Two battery packs ride side by side on top of a spraying drone, and this part carries them above a service hatch.

Datum: centre of the part, x across, y rearward.

- Packs: 74 x 136 mm, 1.45 kg each, centred at x ±48, y −13, on 5 mm rubber pads.
- One strap, 20 mm wide and 1 mm thick, runs lengthwise round each pack and must pass under the part. A third, of the same size, runs across both packs and below these two, at y 28.
- Nine 5 mm high columns of 10 mm diameter, with M3 screws, stand at (±72, −87), (±40, −87), (±72, 0), (±72, 88) and (0, 88).
- The hatch cover lies 2.2 mm below the part.
- At full thrust with an empty tank the packs press down with 96 N together.
- Outdoors, wet. 150 a year.

A flat plate does the whole job, so it is laser-cut from 2 mm 6061 and anodised, with no bends.

It measures 172 x 196 mm: 1 mm more than the packs on each side, and long enough to leave 10 mm beyond the end screws. Four slots of 24 x 3 mm stand right at the packs' ends, so the straps pull straight down and cannot wander more than 2 mm sideways.

For thickness I treat the plate as a beam across the 144 mm between the outer columns. With 96 N spread over it, 2 mm sheet sees about 13 MPa and sags 0.4 mm. A single strap takes 1 mm of the 2.2 mm underneath, so 0.8 mm is still free. Where two cross, only 0.2 mm is left before any sag, so they may touch the cover at full thrust. The nine holes are 3.4 mm, which gives the M3 screws some play for the columns' positions.

The part in CadQuery (millimetres):

```python
"""Battery deck."""

import cadquery as cq

CLEAR = {3: 3.4, 4: 4.5, 6: 6.5}
SHEET = 2
PACK_SIZE = (74, 136, 68)
PACK_X = 48
PACK_Y = -35
DECK_SIZE = (172, 196)
DECK_Y = -22
DECK_SCREW_X, DECK_ROWS = 72, (-109, -22, 66)
DECK_SCREWS = [(s * DECK_SCREW_X, y) for s in (-1, 1) for y in DECK_ROWS] + [(-40, DECK_ROWS[0]), (40, DECK_ROWS[0]), (0, DECK_ROWS[2])]
STRAP_W = 20
STRAP_T = 1

deck = (
    cq.Workplane("XY")
    .rect(*DECK_SIZE)
    .extrude(SHEET)
    .edges("|Z")
    .fillet(6)
    .faces(">Z")
    .workplane(origin=(0, PACK_Y - DECK_Y, 0))
    .rarray(2 * PACK_X, PACK_SIZE[1] + STRAP_T, 2, 2)
    .slot2D(STRAP_W + 4, 3)
    .cutThruAll()
    .faces(">Z")
    .workplane(origin=(0, 0, 0))
    .pushPoints([(x, y - DECK_Y) for x, y in DECK_SCREWS])
    .hole(CLEAR[3])
)

result = deck
```
